This slide carries the upper tool of an eccentric press and is driven by a ball-ended rod. Heights are from its lower face, other places from the tool's axis.

- Tool shank: 35 mm, up to 65 long, held by a front block, 84 mm round at height 24, on two M14 studs 56 apart.
- Overload ring: 63.9 mm outside, 44.6 inside, standing at 85. With its disc and punch it is 22.3 high and slides out forward. A strip 170 x 36.4 x 4.8 covers the way at height 98, by M6 screws 67 to each side.
- Ball seat and spring: 76 mm across, from 112 to 165. Retainer: 116 mm, at 165, four M10 on 94.
- Spanners reach a hexagon at 201 to 233 from the front.
- Guides, 260 high: a way 70 behind; flanks from 22 behind and 96 aside, spreading rearward at 30 degrees. The lower face runs 5 to 95 below them.
- 200 kN upward, about 280 in an overload.
- 60 a year.

Most of the upper half is empty room for the rod's joint, so I cast the ram in sand, then machine its faces, bores and ways. At 60 a year a pattern of this size pays. GJS-600 takes the load: in an overload the ring presses on its floor with 280 kN / 1645 mm² = 170 N/mm².

The shank bore is 72 mm deep, which leaves 13 mm of iron under that floor. The ring's way out is a slot 90 x 23 mm. Its flat floor, 67 mm wide, passes the ring, and its height passes the stack.

The upper room is 142 mm wide just above its floor and open to the front for the spanners.

The body is 260 mm high. With its lower face 95 mm below the guides, 165 mm still run in them. At the rear only two outer pads bear, crossed by 4 mm oil grooves. A cored recess between them saves iron and leaves 10 mm behind the seat's bore.

CAD program (build123d, mm):

```python
"""Ram. The origin is the shank bore's mouth."""

import math
from build123d import *

X, Y, Z = Vector(1, 0, 0), Vector(0, 1, 0), Vector(0, 0, 1)
CUT = Mode.SUBTRACT
SIDES = (-1, 1)  # right, left
PLATE_5 = 4.76
WAY_X = 70
RAM_FRONT = -82
RAM_HALF = 85
RAM_BLOCK = 165
RAM_H = 260
DOVETAIL_X, DOVETAIL_Y, DOVETAIL = 22, 96, 30
GIB_PLAY = 0.04
STRIP_GROOVE = (4, 1)
RAM_PAD_Y, RAM_OIL_ZS, RAM_MARKS, RAM_SIDE_HOLE = 58, (70, 130, 190), [(-75, -78), (63, -112)], (-17, -RAM_HALF, 77)
POCKET_HALF, POCKET_BACK, DRAFT = 71, 60, 1.5
RAM_RECESS = (48, 104, 130, 85)  # floor, wide, high, middle
SHANK_D = 35
SHANK_DEEP = 72
CLAMP_D = 84
CLAMP_Z = 24
STUD_Y = 28
SEAT_D = 76
DISC_UP = 97
DISC_D = 64
SHEAR_RING_H = 12
DISC_SLOT = (90, 23)
FUSE_FLOOR = DISC_UP - SHEAR_RING_H
FUSE_LEDGE = 112
FUSE_COVER_H, FUSE_COVER_UP, FUSE_SCREW_Y = 37, 98, 67
RETAINER_D = 116
RETAINER_CIRCLE = 94


def polar(r, degrees):
    return r * math.cos(math.radians(degrees)), r * math.sin(math.radians(degrees))


def oblong(w, h, r=0, u=0, v=0):
    return [(u + a * w / 2, v + b * h / 2, r) for a, b in ((-1, -1), (1, -1), (1, 1), (-1, 1))]


def outline(plane, corners):
    """A sketch through corners (u, v) or (u, v, radius)."""
    with BuildSketch(plane) as sketch:
        Polygon(*[c[:2] for c in corners], align=None)
        for u, v, r in (c for c in corners if len(c) > 2 and c[2]):
            fillet(sketch.vertices().sort_by_distance((u, v, 0))[0], r)
    return sketch.sketch


def prism(plane, corners, depth, mode=Mode.ADD):
    extrude(outline(plane, corners), depth, dir=plane.z_dir, mode=mode)


def block(x0, x1, y0, y1, z0, z1, mode=Mode.ADD):
    with Locations(((x0 + x1) / 2, (y0 + y1) / 2, (z0 + z1) / 2)):
        Box(abs(x1 - x0), abs(y1 - y0), abs(z1 - z0), mode=mode)


def boss(starts, way, d, length, mode=Mode.ADD):
    with Locations(*[Plane(start, z_dir=way).location for start in starts]):
        Cylinder(d / 2, length, align=(Align.CENTER, Align.CENTER, Align.MIN), mode=mode)


def drill(starts, way, d, depth):
    boss(starts, way, d, depth, CUT)


def disc(d, z0, z1, mode=Mode.ADD):
    boss([(0, 0, z0)], Z, d, z1 - z0, mode)


def countersink(starts, way, d, deep=None):
    with Locations(*[Plane(start, z_dir=way).location for start in starts]):
        Cone(d / 2, d / 2 - (deep or d / 2), deep or d / 2, align=(Align.CENTER, Align.CENTER, Align.MIN), mode=CUT)


RETAINER_SCREWS = [polar(RETAINER_CIRCLE / 2, 45 + 90 * k) for k in range(4)]


def on_dovetail(along, off=0):
    """A point so far along the left dovetail face, and so far off it."""
    cos, sin = polar(1, DOVETAIL)
    return DOVETAIL_X + along * cos - off * sin, DOVETAIL_Y + along * sin + off * cos


def dovetail_at(x, off=0):
    cos, sin = polar(1, DOVETAIL)
    return on_dovetail((x - DOVETAIL_X + off * sin) / cos, off)


RAM_BACK = WAY_X - GIB_PLAY
RAM_FLANK = [(DOVETAIL_X, RAM_HALF), on_dovetail(0), dovetail_at(RAM_BACK - 3), (RAM_BACK, dovetail_at(RAM_BACK - 3)[1])]


def hollow_ram(over=0):
    """Cuts the cast room round the rod, open to the front between two cheeks. over: how far the casting stands beyond the ram."""
    floor, front, top = RAM_BLOCK + 1, RAM_FRONT - 30, RAM_H + over
    room = extrude(outline(Plane.XY.offset(floor), [(front, -POCKET_HALF), (POCKET_BACK, -POCKET_HALF, 40), (POCKET_BACK, POCKET_HALF, 40), (front, POCKET_HALF)]),
                   top - floor, dir=Z, taper=-DRAFT, mode=Mode.PRIVATE)
    add(room.fillet(8, room.edges().group_by(Axis.Z)[0]), mode=CUT)
    cheek = [(front, floor), (-76, floor, 3), (-72, floor + 12, 8), (-22, floor + 31, 55), (-4, RAM_H), (-3, top + 4), (front, top + 4)]
    prism(Plane.XZ.offset(-2 * RAM_HALF), cheek, 4 * RAM_HALF, CUT)


def ram_recess():  # cored between the rear pads
    floor, wide, high, up = RAM_RECESS
    with BuildPart() as recess:
        prism(Plane.YZ.offset(floor), oblong(wide, high, 15, v=up), RAM_BACK + 10 - floor)
        fillet(recess.edges().group_by(Axis.X)[0], 8)
    return recess.part


half, recess = [(RAM_FRONT, RAM_HALF), *RAM_FLANK, (RAM_BACK, RAM_PAD_Y), (RAM_BACK - 2, RAM_PAD_Y)], ram_recess()
with BuildPart() as ram:
    prism(Plane.XY, half + [(x, -y) for x, y in reversed(half)], RAM_H)
    hollow_ram()
    add(recess, mode=CUT)
    disc(RETAINER_D + 1, RAM_BLOCK, RAM_H, CUT)
    disc(SEAT_D, FUSE_LEDGE, RAM_BLOCK, CUT)
    disc(DISC_D, FUSE_FLOOR, FUSE_LEDGE, CUT)
    countersink([(0, 0, RAM_BLOCK)], -Z, SEAT_D + 2, 1)
    drill([(x, y, RAM_BLOCK) for x, y in RETAINER_SCREWS], -Z, 10, 26)
    block(RAM_FRONT, RAM_FRONT + PLATE_5, -RAM_HALF, RAM_HALF, FUSE_COVER_UP - FUSE_COVER_H / 2, FUSE_COVER_UP + FUSE_COVER_H / 2, CUT)
    with BuildSketch(Plane((0, 0, FUSE_FLOOR + DISC_SLOT[1] / 2), Y, -X)):  # the shear ring's way out, level with its floor
        SlotOverall(*DISC_SLOT)
    extrude(amount=-RAM_FRONT, mode=CUT)
    drill([(RAM_FRONT, s * FUSE_SCREW_Y, FUSE_COVER_UP) for s in SIDES], X, 6, 21)
    drill([(0, 0, CLAMP_Z)], -X, CLAMP_D, -RAM_FRONT)
    drill([(0, s * STUD_Y, CLAMP_Z) for s in SIDES], X, 14, 32)
    disc(SHANK_D, 0, SHANK_DEEP, CUT)  # tool shank 35 H7
    countersink([(0, 0, 0)], Z, SHANK_D + 4)
    drill([RAM_SIDE_HOLE], Y, 8, 12)
    drill([(x, y, 0) for x, y in RAM_MARKS], Z, 5, 8)
    countersink([(x, y, 0) for x, y in RAM_MARKS], Z, 9)
    for z in RAM_OIL_ZS:  # oil grooves across the rear pads
        block(RAM_BACK - STRIP_GROOVE[1], RAM_BACK, -2 * RAM_HALF, 2 * RAM_HALF, z - STRIP_GROOVE[0] / 2, z + STRIP_GROOVE[0] / 2, CUT)

result = ram.part
```
